Design the fixed wing of an underwater glider that flies at 0.25 m/s; each glider has a symmetrical pair, so 60 are needed a year. The wing turns vertical force into forward travel, both sinking and rising, with a lift under 5 N. It bolts to the side of a plastic body. With stations measured forward from the tail end, the body's radius is 150 mm forward of station 700, and aft of that it follows a tangent 1,400 mm arc inward. M4 threads wait behind the skin at stations 537, 603, 669 and 735, in two rows 26 mm above and below the side line. The tip may reach 575 mm from the body's axis. The wing lives in sea water to 1,000 m, should hardly change the glider's trim, and gets knocked on deck.

Lift must work equally both ways, so the section is symmetrical. The load is small; deck knocks and weight in water matter more. Solid PA12 is close to the density of sea water and has no cavity to crush at depth. Powder printing makes the body-shaped foot and the wing in one piece, without a mould.

The tip ends 506.5 mm from the axis. The chord falls from about 205 to 122 mm and the thickness from 19 to 10 mm, because bending grows toward the root. The leading edge sweeps back about 16°, which helps weed slide off. The trailing edge is 1.2 mm thick, so it survives handling.

The foot is a 236 by 70 mm flange, 3.5 mm thick, with eight countersunk holes. Over the first 20 mm the wing thins in steps from a broad base, so there is no sharp corner where it leaves the flange.

The model, in build123d:

```python
"""Port wing: x to port from the body's axis, y up, z forward from station 516. Half a turn about z makes it the starboard one."""

import math
from functools import cache
from typing import NamedTuple
from build123d import *

UP = (0, 1, 0)
PORT = (1, 0, 0)
CLEARANCE = {2: 2.4, 3: 3.4, 4: 4.5, 5: 5.5, 6: 6.6}


def polar(r, angle, centre=(0, 0)):
    """A place round the hull: the angle runs from the top toward port."""
    return (centre[0] + r * math.sin(math.radians(angle)), centre[1] + r * math.cos(math.radians(angle)))


FAIRING_R = 150
JOINT = 806
BAND = (700, 881)
BOOM_R = 34
AFT_OGIVE, FORE_OGIVE, NECK, TIP = 1400, 4330, 190, 28
NECK_SLOPE = math.acos(1 - (FAIRING_R - BOOM_R) / (AFT_OGIVE + NECK))
TIP_SLOPE = math.acos((FORE_OGIVE - FAIRING_R) / (FORE_OGIVE - TIP))
BOOM_LENGTH = BAND[0] - (AFT_OGIVE + NECK) * math.sin(NECK_SLOPE)
LENGTH = BAND[1] + (FORE_OGIVE - TIP) * math.sin(TIP_SLOPE) + TIP
SPAN, WING_AT = 1013, 516
WING_ROOT, WING_TIP = (543, 748), (526, 648)  # trailing and leading edge
WING_ROOT_T, WING_TIP_T, TRAILING_T = 19, 10, 1.2
WING_BLEND = [(-5, 40, 0), (3, 31, 0), (9, 23, 0), (20, WING_ROOT_T, 4)]  # out from the flange, thickness, sweep
FLANGE_LENGTH, FLANGE_WIDTH, FLANGE_T, FLANGE_CORNER = 236, 70, 3.5, 8
WING_SCREWS = [(y, s) for y in (26, -26) for s in (537, 603, 669, 735)]


class Drilling(NamedTuple):
    """A hole: its mouth, its way in, its size (the thread's, if it has a pitch) and its full depth."""
    at: tuple
    along: tuple
    d: float
    depth: float
    pitch: float = 0
    sink: float = 0
    ream: bool = False
    blind: bool = False


def clear(at, along, size, depth, sunk=False):
    return Drilling(tuple(at), tuple(along), CLEARANCE[size], depth, sink=round(2.24 * size + 0.04, 1) * sunk)


@cache
def drill_body(d, depth, pitch, sink, blind):
    core = (d - pitch) / 2
    floor = depth + 3 * pitch
    mouth = [(sink / 2 + 0.7, 0.7), (d / 2, (d - sink) / 2)] if sink else [(d / 2, 1.5)]
    end = [(d / 2, -depth), *([(core, -depth), (core, -floor)] if pitch else []), (0, -floor - 0.6 * core)] if blind else [(d / 2, -depth - 1), (0, -depth - 1)]
    with BuildPart() as body:
        with BuildSketch(Plane.XZ):
            Polygon((0, mouth[0][1]), *mouth, *end, align=None)
        revolve(axis=Axis.Z)
    return body.part


def drill(holes):
    """Cuts the holes from the part being built."""
    add([Location(Plane(h.at, z_dir=-Vector(h.along))) * drill_body(h.d, h.depth, h.pitch, h.sink, h.blind) for h in holes], mode=Mode.SUBTRACT)


def half_section(outside, inside=None):
    """A turned shape from its (radius, z) corners; a third number is the radius of the arc that ends there."""
    inside = inside or [(0, outside[0][1]), (0, outside[-1][1])]
    with BuildSketch(Plane.XZ) as section:
        with BuildLine():
            for side in (outside, inside):
                for a, b in zip(side, side[1:]):
                    RadiusArc(a[:2], b[:2], -b[2]) if len(b) > 2 else Line(a[:2], b[:2])
            for end in (0, -1):
                corners = [outside[end][:2], inside[end][:2]]
                if inside[end][0] == 0 < outside[end][0] and inside[end][1] != outside[end][1]:
                    corners.insert(1, (0, outside[end][1]))
                if corners[0] != corners[-1]:
                    Polyline(corners)
        make_face()
    return section.sketch


def profile(station, depth=0):
    """Radius and outward normal of the skin from the boom to the band, so deep under its surface."""
    if not BOOM_LENGTH < station < BAND[0]:
        return (BOOM_R if station <= BOOM_LENGTH else FAIRING_R) - depth, Vector(PORT)
    slope = math.asin((BAND[0] - station) / (AFT_OGIVE - depth))
    if slope < NECK_SLOPE:
        return FAIRING_R - AFT_OGIVE + (AFT_OGIVE - depth) * math.cos(slope), Vector(math.cos(slope), 0, -math.sin(slope))
    slope = math.asin((station - BOOM_LENGTH) / (NECK + depth))
    return BOOM_R + NECK - (NECK + depth) * math.cos(slope), Vector(math.cos(slope), 0, -math.sin(slope))


def around(station, angle, depth=0):
    """A seat on the skin: its point and its outward normal."""
    r, normal = profile(station, depth)
    return Vector(*polar(r, angle), station), Vector(*polar(normal.X, angle), normal.Z)


def on_top(x, station, depth=0, turn=0):
    return around(station, turn + math.degrees(math.asin(x / profile(station, depth)[0])), depth)


def under(seat, depth, station=0):
    """The point so deep under a seat, counted from a piece's own station."""
    return seat[0] - seat[1] * depth - Vector(0, 0, station)


def skin_corners(fore, depth=0, past=0):
    """The profile of the fore or aft fairing, so deep under its surface; it runs past the open ends."""
    r, ogive, slope = FAIRING_R - depth, (FORE_OGIVE if fore else AFT_OGIVE) - depth, TIP_SLOPE if fore else NECK_SLOPE
    drop, run = ogive * (1 - math.cos(slope)), ogive * math.sin(slope)
    if fore:
        return [(r, JOINT - past), (r, BAND[1]), (r - drop, BAND[1] + run, ogive), (0, LENGTH - depth, TIP - depth)]
    return [(BOOM_R - depth, -past), (BOOM_R - depth, BOOM_LENGTH), (r - drop, BAND[0] - run, -NECK - depth), (r, BAND[0], ogive), (r, JOINT + past)]


@cache
def skin(fore, depth=0, past=0):
    with BuildPart() as body:
        revolve(half_section(skin_corners(fore, depth, past)), Axis.Z)
    return body.part.rotate(Axis.Z, 11)  # with the further half turn below, the seam lies on the side away from the wing


WING_SEATS = [on_top(y, s, turn=turn) for turn in (90, -90) for y, s in WING_SCREWS]


def foil(trailing, leading, across, thickness):
    """A symmetric four-digit section with a blunt trailing edge."""
    trailing, leading, across = Vector(trailing), Vector(leading), Vector(across)
    half = lambda u: thickness * (1.4845 * math.sqrt(u) - 0.63 * u - 1.758 * u ** 2 + 1.4215 * u ** 3 - 0.518 * u ** 4) * (1 - 0.3 * TRAILING_T / thickness) + u * TRAILING_T / 2
    spots = [(math.copysign(1, k), 1 - math.cos(k * math.pi / 20)) for k in range(-10, 11)]
    points = [leading + (trailing - leading) * u + across * (side * half(u)) for side, u in spots]
    return Wire([Edge.make_spline(points, parameters=list(range(len(points)))), Edge.make_line(points[-1], points[0])])


root = [(profile(s)[0] + FLANGE_T, s - WING_AT) for s in WING_ROOT]
sections = [foil((root[0][0] + out, 0, root[0][1] - sweep / 4), (root[1][0] + out, 0, root[1][1] - sweep), UP, t) for out, t, sweep in WING_BLEND]
sections.append(foil(*[(SPAN / 2, 0, s - WING_AT) for s in WING_TIP], UP, WING_TIP_T))
with BuildPart() as wing:
    with BuildSketch(Plane.YZ):
        with Locations((0, FLANGE_LENGTH / 2)):
            RectangleRounded(FLANGE_WIDTH, FLANGE_LENGTH, FLANGE_CORNER)
    extrude(amount=FAIRING_R + 10)
    add(Pos(0, 0, -WING_AT) * skin(False, -FLANGE_T).rotate(Axis.Z, 180), mode=Mode.INTERSECT)
    add(Solid.make_loft(sections, ruled=True))
    add(Pos(0, 0, -WING_AT) * skin(False).rotate(Axis.Z, 180), mode=Mode.SUBTRACT)
    drill([clear(under(seat, -FLANGE_T, WING_AT), -seat[1], 4, FLANGE_T, sunk=True) for seat in WING_SEATS[:len(WING_SCREWS)]])

result = wing.part
```
